One crank drives both rods of a wiper linkage through this pin. Heights count from the crank's top face.
- Two 12 mm balls, centred at 10 and 23 mm.
- Each rod has a snap-on socket that reaches 2.6 mm above and below its ball's centre, with a mouth of 11.6 mm. The lower socket is fitted over the upper ball. The upper socket is also closed by a dome, which reaches 7.6 mm above its ball's centre. Rods tilt by up to 10.5 degrees.
- The crank is 6 mm steel, 24 mm wide, and can be pierced to suit.
- A fixed plate passes 2.5 mm below the crank, and the crank can sink by 0.4 mm.
- One rod at a time may load its ball with 1250 N, sideways, when a blade is frozen.
- The pin must not loosen in two million turns.
- 300,000 a year.

The upper ball sets the size. 1250 N at 23 mm is 28.8 N m at the crank's face. A 10 mm neck takes this at 293 MPa, where an 8 mm neck would see 572. At 10 mm the neck still clears the tilted sockets' mouths.

The steel is 23MnB4, cold headed, turned, induction hardened above the flange only, and zinc plated. The shank below stays unhardened, because it would crack in riveting.

The shank goes through the crank and is riveted below. A 15 mm flange, 1.5 mm thick, gives the rivet something to pull against and spreads the bending over the crank's face. The rivet head is 13.5 mm across but only 1.3 mm high. That leaves 1.2 mm to the plate, and 0.8 mm when the crank sinks.

Above the flange a 12.3 mm collar reaches to 2 mm. The upper ball ends in a flat 5 mm above its centre.

CAD program (CadQuery, mm):

```python
"""Double ball stud."""

import cadquery as cq

RIVET_HEAD = 1.3
CRANK_T = 6
BALL_D = 12
STUD_COLLAR = 2
CRANK_BALLS = (10, 23)
COLLAR_D = BALL_D + 0.3
BALL_FLAT = 5
CRANK_NECK, CRANK_FLANGE = 10, (15, 1.5)  # of the double ball stud

neck = CRANK_NECK / 2
rivet = (CRANK_NECK + 3.5) / 2
flange_d, flange_t = CRANK_FLANGE

# rivet head, neck, flange and collar in one turned profile of (radius, height) corners
stud = (
    cq.Workplane("XZ")
    .polyline([
        (0, -CRANK_T - RIVET_HEAD),
        (rivet - 0.6, -CRANK_T - RIVET_HEAD),
        (rivet, -CRANK_T - 0.6),
        (rivet, -CRANK_T),
        (neck, -CRANK_T),
        (neck, 0),
        (flange_d / 2, 0),
        (flange_d / 2, flange_t),
        (COLLAR_D / 2, flange_t),
        (COLLAR_D / 2, STUD_COLLAR),
        (neck, STUD_COLLAR + 1),
        (neck, CRANK_BALLS[-1]),
        (0, CRANK_BALLS[-1]),
    ])
    .close()
    .revolve(360, (0, 0, 0), (0, 1, 0))
)

for z in CRANK_BALLS:
    stud = stud.union(cq.Workplane("XY", origin=(0, 0, z)).sphere(BALL_D / 2))

# flat on the end ball
top = cq.Workplane("XY", origin=(0, 0, CRANK_BALLS[-1] + BALL_FLAT))
result = stud.cut(top.rect(2 * BALL_D, 2 * BALL_D).extrude(BALL_D))
```
